The rollers of a Mecanum wheel push hard along their shafts when the vehicle drives. At each end of a roller, a ring must pass this thrust to the wheel's side plate and give the roller's seal something to run on. 768 a year.

Positions run outward along the shaft from the thrust bearing's outer face.

- Shaft: 25 mm, standing still. The ring slides on.
- Thrust bearing: washer of 25 × 42, bearing against the ring at 0.
- Side plate: flat seat at 8.
- Roller's end: a 42 mm bore that turns round the ring and ends at 6.3. The roller floats 0.2 mm either way from there.
- Seal: 35 × 42 × 4, pressed into that bore from 2.3 to 6.3. It turns with the roller and is pushed on last, from outside.
- Thrust: up to 5.4 kN.
- Dust and damp from the floor reach the outer end.

One turned ring does both jobs. A flange 41 mm across and 2 thick backs the thrust washer almost to its rim, and still clears the turning bore by 0.5 mm all round. It ends 0.3 mm before the seal, of which 0.1 is left when the roller floats inward.

From there to the plate the ring is 35 mm across, the seal's own size. Inside its chamfers, the end face bears on the plate over about 380 mm², so 5.4 kN gives 14 MPa.

The seal's track must not rust, because a pitted track would soon wear the lip. Stainless 303 avoids that without plating, and it cuts freely, which counts at 768 a year. The rings are turned from hollow bar.

Track and bore are finished in one chucking, so the lip does not follow a wobble. The bore has 0.06 mm of play on the shaft. A chamfer of 0.6 at the outer end leads the seal's lip on.

Each ring is bonded to the shaft with retaining compound, which fills the 0.06 mm. Without it, the ring would be loose at the end that carries no thrust: the lip could drag it round, and damp could creep through the bore's play, past the seal and into the bearings.

The shaft comes through greased bearings, so its end is degreased first. The compound is spread in the ring's bore, so that the shaft pushes any excess outward, away from the bearings, where it is wiped off. The ring's end is then set flush with the shaft's against a flat plate, because both seat on the side plate. The seal can still be changed, but to reach the bearings the shaft must be pressed out of the ring.

CAD program (build123d, mm):

```python
"""Thrust collar."""

import math
from build123d import *

ROLLER_SHAFT = 25
THRUST_D = 42
X, Y, Z = Vector(1, 0, 0), Vector(0, 1, 0), Vector(0, 0, 1)
PITCH = {3: 0.5, 4: 0.7, 5: 0.8, 6: 1, 8: 1.25, 10: 1.5, 12: 1.75, 14: 2, 16: 2, 20: 2.5, 24: 3}
ADD, CUT = Mode.ADD, Mode.SUBTRACT


def at(origin, normal=Z):
    """The plane through a point, square to a direction."""
    normal = Vector(normal).normalized()
    return Plane(Vector(origin), x_dir=Y if abs(normal.X) > 0.999 else X - normal * normal.X, z_dir=normal)


def outline(points):
    """A closed sketch through (u, v) corners; a third number rounds the corner, or chamfers it if negative."""
    corners, runs = [Vector(p[0], p[1]) for p in points], []
    for k, (point, corner) in enumerate(zip(points, corners)):
        size = point[2] if len(point) > 2 else 0
        back, on = (corners[k - 1] - corner).normalized(), (corners[(k + 1) % len(corners)] - corner).normalized()
        half = math.radians(back.get_angle(on)) / 2
        leg = size / math.tan(half) if size > 0 else -size
        crown = [corner + (back + on).normalized() * (size / math.sin(half) - size)] if size > 0 else []
        runs.append([corner + back * leg, *crown, corner + on * leg])
    edges = []
    for run, following in zip(runs, runs[1:] + runs[:1]):
        if (run[0] - run[-1]).length > 1e-6:
            edges.append(Edge.make_three_point_arc(*run) if len(run) == 3 else Edge.make_line(*run))
        if (run[-1] - following[0]).length > 1e-6:
            edges.append(Edge.make_line(run[-1], following[0]))
    return Face(Wire(edges))


def spin(profile, plane=Plane.XY, mode=ADD):
    """Revolves (radius, height) corners about a plane's normal."""
    revolve(plane * (Plane.XZ * outline(profile)), Axis(plane.origin, plane.z_dir), mode=mode)


def cutter(cut):
    r, deep = cut.d / 2, -cut.depth
    profile = [(0, 0), (r + cut.lead, 0), *([(r, -cut.lead)] if cut.lead else []), (r, deep)]
    if cut.kind == "tap":
        core, deep = r - PITCH[cut.d] / 2, deep - 2 * PITCH[cut.d]
        profile += [(core, -cut.depth), (core, deep)]
    if cut.kind == "ream":
        core, deep = r - 0.2, deep - 2
        profile += [(core, -cut.depth), (core, deep)]
    return Solid.revolve(Plane.XZ * outline(profile + [(0, deep)]), 360, Axis.Z)


def machine(cuts):
    """Takes the cuts out of the part in hand."""
    for cut in cuts:
        tool = cutter(cut)
        add([tool.moved(at(point, cut.out).location) for point in cut.points], mode=CUT)


THRUST_COLLAR = (35, 2, 8)  # the seal's track, the flange behind the thrust bearing, length
# Retaining compound fills the bore's play of 0.03 a side; it holds the ring on its shaft, and keeps damp out
THRUST_COLLAR_PROFILE = [(ROLLER_SHAFT / 2 + 0.03, 0, -0.3), (THRUST_D / 2 - 0.5, 0), (THRUST_D / 2 - 0.5, THRUST_COLLAR[1]), (THRUST_COLLAR[0] / 2, THRUST_COLLAR[1]),
                         (THRUST_COLLAR[0] / 2, THRUST_COLLAR[2], -0.6), (ROLLER_SHAFT / 2 + 0.03, THRUST_COLLAR[2], -0.3)]
profile = THRUST_COLLAR_PROFILE
cuts = ()

with BuildPart() as piece:
    spin(profile)
    machine(cuts)

result = piece.part
```
